- Outlet for a servo motor's loose leads through the roof of its lead box; it keeps coolant out and the wires off the metal edge.
- Datum: the roof's outer face, on the outlet's axis. The roof is 2.5 mm thick with a 15 mm hole.
- Wires: four of 3 mm and two of 1.6 mm. They are threaded before their terminals are fitted.
- A thin sleeve, 13 mm inside, covers the wires from here on. A 2.5 mm cable tie, 13 mm above the roof, must hold it.
- Room: screw washers beside the hole leave 24 mm across on top; bosses leave 21 mm across under the roof.
- The leads get bent and tugged during installation. Oil mist, IP65, up to about 100 °C.
- 4,000 are needed a year.

Six round wires in one big hole would leave gaps between them, so each gets its own hole, 0.2 mm smaller than the wire. These run through the solid top 8 mm of the spout, with 0.7 mm or more of rubber between neighbours. Below that, a 10.8 mm bore gives the wires room to spread into the box.

The material is NBR, for the oil, pressed in a mould; once the core is out, the inner lip is soft enough to pull through the ring that forms the neck.

The neck is 15.9 mm in a 15 mm hole. The bore behind it is hollow, so the roof makes the whole neck 6% smaller and doesn't thin its wall. With rubber of about 4 MPa modulus, that presses the new neck on the hole with about 0.1 MPa. An IP65 jet brings about 0.02 MPa, so it seals there. A 23.5 mm rim lies on top. Underneath, a lip 20 mm across and 2 mm thick resists a pull, and its tapered end lets it snap in.

The spout is 13.4 mm across and ends 17 mm above the roof. It stretches the sleeve slightly, and the tie presses sleeve, rubber and wires together.

The part in CadQuery (millimetres):

```python
"""Power grommet. As moulded: the roof's hole squeezes its neck from 15.9 to 15 mm, and the tie its spout."""

import cadquery as cq

WIRE_GRIP, TIE_GRIP = 0.2, 0.6  # on diameter: rubber on a wire, and a tie in rubber
BLOCK_WALL = 2.5
GROMMET_D, GROMMET_ROOT, GROMMET_BLEND = 23.5, 17, 2
GROMMET_HOLE, GROMMET_BORE, SPOUT_D, SPOUT_AT, SPOUT_H = 15, 10.8, 12.8, 9, 17
GROMMET_LIP = (2.5, 2)  # width and thickness, under the block's roof
POWER_WAYS = {"U": (-1.1, 1.8), "V": (2.5, 1.8), "W": (2.5, -1.8), "earth": (-1.1, -1.8)}  # each wire has its own hole in the spout
BRAKE_WAYS = [(-4, -1.05), (-4, 1.05)]
POWER_WIRE_D, BRAKE_WIRE_D = 3, 1.6


def ring(body, radius, z):
    """The round edge of this radius at this height."""
    return body.edges("%CIRCLE").filter(lambda e: abs(e.radius() - radius) < 1e-4 and abs(e.Center().z - z) < 1e-4)


bore, hole, rim, spout = GROMMET_BORE / 2, GROMMET_HOLE / 2, GROMMET_D / 2, (SPOUT_D + TIE_GRIP) / 2
neck, lip, root, low = hole + 0.45, hole + GROMMET_LIP[0], GROMMET_ROOT / 2, -BLOCK_WALL - GROMMET_LIP[1]
grommet = (
    cq.Workplane("XZ")
    .polyline([
        (bore + 1, low - 1.5), (hole - 0.3, low - 1.5), (lip, low), (lip, -BLOCK_WALL), (neck, -BLOCK_WALL), (neck, 0), (rim, 0), (rim, 2.5),
        (root, 2.5), (root - 1, SPOUT_AT), (spout, SPOUT_AT), (spout, SPOUT_H), (0, SPOUT_H), (0, SPOUT_AT), (bore - 0.2, SPOUT_AT), (bore, -BLOCK_WALL)])
    .close()
    .revolve(360, (0, 0, 0), (0, 1, 0))
)
grommet = ring(grommet, rim, 2.5).fillet(1)
grommet = ring(grommet, root, 2.5).fillet(GROMMET_BLEND)

spout_top = cq.Workplane("XY", origin=(0, 0, SPOUT_H))
for ways, wire in ((POWER_WAYS.values(), POWER_WIRE_D), (BRAKE_WAYS, BRAKE_WIRE_D)):
    grommet = grommet.copyWorkplane(spout_top).pushPoints(list(ways)).hole(wire - WIRE_GRIP)

result = grommet
```
